In a robot arm's roll drive this part carries a vertical idler shaft in two 6901 bearings (12 × 24 × 6 mm) and slides 3 mm each way on a floor plate to tension a belt. From the plate's top on the shaft's axis, with x along the belts' pull, the bearings sit at heights 1.5 to 7.5 and 38.5 to 44.5, with a pinion between them that is 31 mm long over its hubs and 34.7 across its flanges, which span 30; a 16 mm washer turns under the lower bearing, and a bell-shaped wheel turns above, 80 mm inside from height 38 and closed at 45.5. The plate has slots for M5 screws at x −27.5, y ±13 and x 11, y ±15, an M4 screw pulls from behind at height 19, the belts pull 443 N at height 23 and 148 N at 46.5, and 150 are built a year.

The pinion has to go in from the front with its belt, so the part is a C: two cheeks and a back wall, milled from one block of 6061. Both bearing seats are bored in one pass from above, 23.99 mm, down to a ledge 1.5 mm thick. The ledge's 19 mm hole lets the washer turn.

The cheeks stand 31.8 mm apart. The bearings project 0.4 mm from each, so the pinion's hubs touch only their inner rings. A 1 mm chamfer at the mouth leads it in.

The upper bearing takes about 443 / 2 + 148 × 42 / 37 = 390 N. The back wall, 13 × 42 mm, then sees 390 × 34.4 / 1,183 = 11 MPa at its foot, and it also holds the M4 thread. In plan the block is 53 × 42 mm. Its rear corners would reach 40 mm from the axis and touch the bell; 4 mm radii bring them to 38.5.

CAD program (build123d, mm):

```python
"""Idler bracket."""

import math
from collections import namedtuple
from types import SimpleNamespace as Sizes
from build123d import *

OUTER_REACH = 400  # elbow to quill
LIGHT_SEAT = 0.01
LEAD_IN = 0.5
PITCH = {3: 0.5, 4: 0.7, 5: 0.8}  # screws go in with medium threadlocker
CLEARANCE = {3: 3.4, 4: 4.5, 5: 5.5, 12: 13.5}
COUNTERBORE = {3: 6, 4: 8, 5: 9.5, 12: 20}
COUNTERSINK = 2.24  # times the thread, ISO 10642
DRILL_POINT = 140
LOW = (Align.CENTER, Align.CENTER, Align.MIN)
FLIP = Rot(180, 0, 0)
Holes = namedtuple("Holes", "kind size at depth blind sink", defaults=(False, 0))


def both(*points):
    """Each point and its mirror image across the plane y = 0."""
    return [(x, side * y) for x, y in points for side in (1, -1)]


def below(points, z):
    return [Pos(x, y, z) * FLIP for x, y in points]


def facing(way, *points):
    return [Location(Plane(p, z_dir=way)) for p in points]


def pilot_depth(holes):
    """How deep the drill's full diameter goes in a blind hole."""
    return holes.depth + (3 * PITCH[holes.size] if holes.kind == "tap" else 1.5 if holes.kind == "ream" else 0)


def pilot_size(holes):
    return {"tap": holes.size - PITCH.get(holes.size, 0), "ream": round(holes.size - 0.2, 1), "drill": holes.size}.get(holes.kind) or CLEARANCE[holes.size]


def half_section(corners):
    """Half of a turned section from (diameter, z) corners; a third value chamfers the corner, or rounds it if negative."""
    with BuildSketch() as section:
        Polygon(*[(c[0] / 2, c[1]) for c in corners], align=None)
        for d, z, size in (c for c in corners if len(c) > 2):
            corner = section.vertices().sort_by_distance((d / 2, z))[0]
            chamfer(corner, size) if size > 0 else fillet(corner, -size)
    return Plane.XZ * section.sketch


def hole_shapes(holes):
    d = holes.size if holes.kind in ("tap", "ream") else pilot_size(holes)
    mouth = [(d, 0)]
    if holes.kind == "sunk":
        mouth = [(COUNTERBORE[holes.size], 0), (COUNTERBORE[holes.size], -holes.sink), (d, -holes.sink)]
    if holes.kind == "cone":
        mouth = [(COUNTERSINK * holes.size, 0), (d, (d - COUNTERSINK * holes.size) / 2)]
    floor = [(d, -holes.depth), (0, -holes.depth)]
    if holes.blind:
        core, deep = pilot_size(holes), pilot_depth(holes)
        floor = [(d, -holes.depth), *[(core, -holes.depth), (core, -deep)] * (core < d), (0, -deep - core / 2 / math.tan(math.radians(DRILL_POINT / 2)))]
    shape = Solid.revolve(half_section([(0, 0), *mouth, *floor]).face(), 360, Axis.Z)
    return [at * shape for at in holes.at]


def drill(*groups):
    """Cuts groups of holes into the piece being built."""
    for holes in groups:
        add(hole_shapes(holes), mode=Mode.SUBTRACT)


def bore(d, low, high, at=(0, 0)):
    with Locations((*at, low)):
        Cylinder(d / 2, high - low, align=LOW, mode=Mode.SUBTRACT)


def block(x0, x1, y0, y1, z0, z1, mode=Mode.ADD):
    with Locations((x0, y0, z0)):
        Box(x1 - x0, y1 - y0, z1 - z0, align=Align.MIN, mode=mode)


def panel(x0, x1, width, radius, y=0):
    """A rectangle with round corners along x."""
    with BuildSketch() as plan:
        with Locations(((x0 + x1) / 2, y)):
            RectangleRounded(x1 - x0, width, radius)
    return plan.sketch


def raise_plan(plan, low, high, mode=Mode.ADD):
    extrude(Pos(0, 0, low) * plan, high - low, dir=(0, 0, 1), mode=mode)


def lead_in(part, *mouths):
    """Chamfers the mouths of bores, each given as (diameter, x, y, z)."""
    rims = part.edges().filter_by(GeomType.CIRCLE)
    chamfer([e for e in rims for d, *at in mouths if abs(e.radius - d / 2) < 1e-3 and (e.arc_center - Vector(at)).length < 1e-3], LEAD_IN)


BELT_PITCH = 5
WIDE = 25
Belt = namedtuple("Belt", "driver driven teeth width")
SECOND_BELT = Belt(20, 68, 146, WIDE)  # idler to roll hub


def pitch_radius(teeth):
    return teeth * BELT_PITCH / (2 * math.pi)


def belt_run(belt):
    """Distance between the axes, and the angle at which the runs spread."""
    r1, r2, span = pitch_radius(belt.driver), pitch_radius(belt.driven), 100
    for _ in range(30):
        spread = math.asin((r2 - r1) / span)
        span = (belt.teeth * BELT_PITCH - math.pi * (r1 + r2) - 2 * spread * (r2 - r1)) / (2 * math.cos(spread))
    return round(span, 2), spread


Bearing = namedtuple("Bearing", "bore outside width")
IDLER_BEARING = Bearing(12, 24, 6)
YOKE_SEAT = IDLER_BEARING.outside - LIGHT_SEAT
IDLER_X = OUTER_REACH - belt_run(SECOND_BELT)[0]
YOKE = Sizes(back=-34, front=19, width=42, corner=4, relief=0.4, mouth=1, throat=-21, root=5.5, ledge=1.5, ledge_d=19, recess=4, recess_w=11, screws=both((-27.5, 13), (11, 15)))
PINION_L = 31  # over its hubs, which the bearings' inner rings clamp
YOKE_UPPER = YOKE.ledge + IDLER_BEARING.width + PINION_L
YOKE_H = YOKE_UPPER + IDLER_BEARING.width
SECOND_Z = YOKE_UPPER - PINION_L / 2
YOKE_GAP = PINION_L + 2 * YOKE.relief  # the cheeks stand back from the bearings' faces
CHEEKS = (SECOND_Z - YOKE_GAP / 2, SECOND_Z + YOKE_GAP / 2)
STOP = Sizes(x=IDLER_X + YOKE.back - 9, t=10, width=36, height=25, screw_z=19, screws=both((0, 12)))
YOKE_HOLES = Sizes(
    back=Holes("tap", 5, below(YOKE.screws[:2], 0), 10, True),
    front=Holes("tap", 5, below(YOKE.screws[2:], 0), CHEEKS[0]),
    pull=Holes("tap", 4, facing((-1, 0, 0), (YOKE.back, 0, STOP.screw_z)), YOKE.throat - YOKE.back))


def yoke_plan():
    return panel(YOKE.back, YOKE.front, YOKE.width, YOKE.corner)


with BuildPart() as yoke:
    raise_plan(yoke_plan(), 0, YOKE_H)
    block(YOKE.throat, YOKE.front, -YOKE.width / 2, YOKE.width / 2, *CHEEKS, Mode.SUBTRACT)
    fillet([e for e in yoke.edges().filter_by(Axis.Y) if abs(e.center().X - YOKE.throat) < 1e-3], YOKE.root)
    with BuildSketch(Plane.XZ):  # leads the pinion in
        with Locations((YOKE.front, SECOND_Z)):
            Trapezoid(YOKE_GAP + 2 * YOKE.mouth, YOKE.mouth, 45, rotation=90, align=(Align.CENTER, Align.MIN))
    extrude(amount=YOKE.width / 2, both=True, mode=Mode.SUBTRACT)
    bore(YOKE_SEAT, YOKE.ledge, YOKE_H)
    bore(YOKE.ledge_d, 0, YOKE.ledge)
    lead_in(yoke, (YOKE_SEAT, 0, 0, YOKE_H))
    drill(*vars(YOKE_HOLES).values())

result = yoke.part
```
